A vertical ram is driven by a ball screw that stands behind it. Needed is the piece on top of the ram that takes the screw's push and also holds the ram's balance cylinder.

Datum: the ram's axis and top face; y toward the screw.

- Ram: 160 square, with M8 threads at (±50, ±50).
- Cylinder: 69 mm tube hanging down the axis. Its 98 mm flange lies 40 above the ram, has four 6.6 mm holes on an 84 circle, and pulls up with 1.1 kN.
- The screw's nut sits in a square ring, 138 wide and 40 high, centred at y 190, z 20. The ring swings on two 16 m6 pins along x and floats 3 mm each way.
- Thrust: 3.9 kN at peak.
- End stops strike at (92, 145) from above and below; two sensors look at (-84, 145), likewise.
- A 4 mm probe lead comes up at x -56.
- Room: x ±130, y -148 to 328.
- 12 a year.

Push and balance force both end here, so one piece takes both: a block 40 thick that caps the ram and reaches back as a fork round the nut's ring.

The arms are 144 apart, which gives the ring its 3 mm each way, and 25 x 40 in section. At peak each takes 1.95 kN at 74 mm from its root: 144 N m on 6,670 mm³, or 22 MPa, far below the yield of 6061-T6. The arms also lie in line with the end stops and the sensors, so no separate striker is needed.

The pin holes are reamed in line in a jig, because a skew pair would bind the ring. An M5 set screw from above keeps each pin in. The middle is bored 69.5 for the cylinder, with four M6 threads for its flange, and an 11 mm hole passes the probe lead. It is milled from plate.

CAD program (CadQuery, mm):

```python
"""Ram yoke. Caps the ram, carries the cylinder and forks round the gimbal"""

import cadquery as cq

CROSS_W = 350
BOX_T = 25
BOX_GAP = 40
BOX_IN = CROSS_W / 2 + BOX_GAP
BOX_OUT = BOX_IN + BOX_T
RAM_W = 160
GUIDE_GAP = 30
GUIDE_IN = RAM_W / 2 + GUIDE_GAP
RAM_Y = -BOX_OUT - GUIDE_IN
Z_SCREW_Y = -160
YOKE_T = 40
LINER_BORE = 63
LINER_WALL = 3
GLAND_D = 98
LUG_T = 25
PIN_D = 16
PIN_FIT = 0.02
RING_WALL = 18
FLOAT = 3
NUT_HOLDER = 96  # width of the small nut's holder in the gimbal
CLEARANCE = {8: 9}


def mirrored(half):
    """A whole outline from its right half."""
    return half + [(-x, y) for x, y in half[::-1]]


PROBE_LEAD_X = -56

gap = NUT_HOLDER / 2 + FLOAT + RING_WALL + FLOAT
axis = Z_SCREW_Y - RAM_Y

# Fork
yoke = (
    cq.Workplane("XY")
    .polyline(mirrored([
        (gap + LUG_T, -RAM_W / 2 - 5),
        (gap + LUG_T, axis + 20),
        (gap, axis + 20),
        (gap, axis - gap - 2),
    ]))
    .close()
    .extrude(YOKE_T)
)
yoke = yoke.edges("|Z and (not >Y) and (not <Y)").fillet(14)
yoke = yoke.edges("|Z and >Y").fillet(4)
yoke = yoke.edges("|Z and <Y").fillet(12)

# Cylinder liner, probe lead and plug screws
yoke = (
    yoke.faces(">Z").workplane(origin=(0, 0, 0))
    .hole(LINER_BORE + 2 * LINER_WALL + 0.5)
    .faces(">Z").workplane(origin=(0, 0, 0))
    .pushPoints([(PROBE_LEAD_X, 0)])
    .hole(11)
    .faces(">Z").workplane(origin=(0, 0, 0))
    .rarray(100, 100, 2, 2)
    .hole(CLEARANCE[8])
)

# Gimbal pins
pins = (
    cq.Workplane("YZ", origin=(0, axis, YOKE_T / 2))
    .circle(PIN_D / 2)
    .extrude(gap + LUG_T, both=True)
)
yoke = yoke.cut(pins)  # reamed for the m6 pins

# Set screws that keep the gimbal pins in
yoke = (
    yoke.faces(">Z").workplane(origin=(0, axis, 0))
    .pushPoints([(-gap - 9, 0), (gap + 9, 0)])
    .circle(5 / 2)
    .cutBlind(-(YOKE_T / 2 - (PIN_D + PIN_FIT) / 2 + 2))
)

# Tapped holes for the gland screws
yoke = (
    yoke.faces(">Z").workplane(origin=(0, 0, 0))
    .polarArray((GLAND_D - 14) / 2, 45 + 25, 360, 4)
    .circle(6 / 2)
    .cutBlind(-14)
)

result = yoke
```
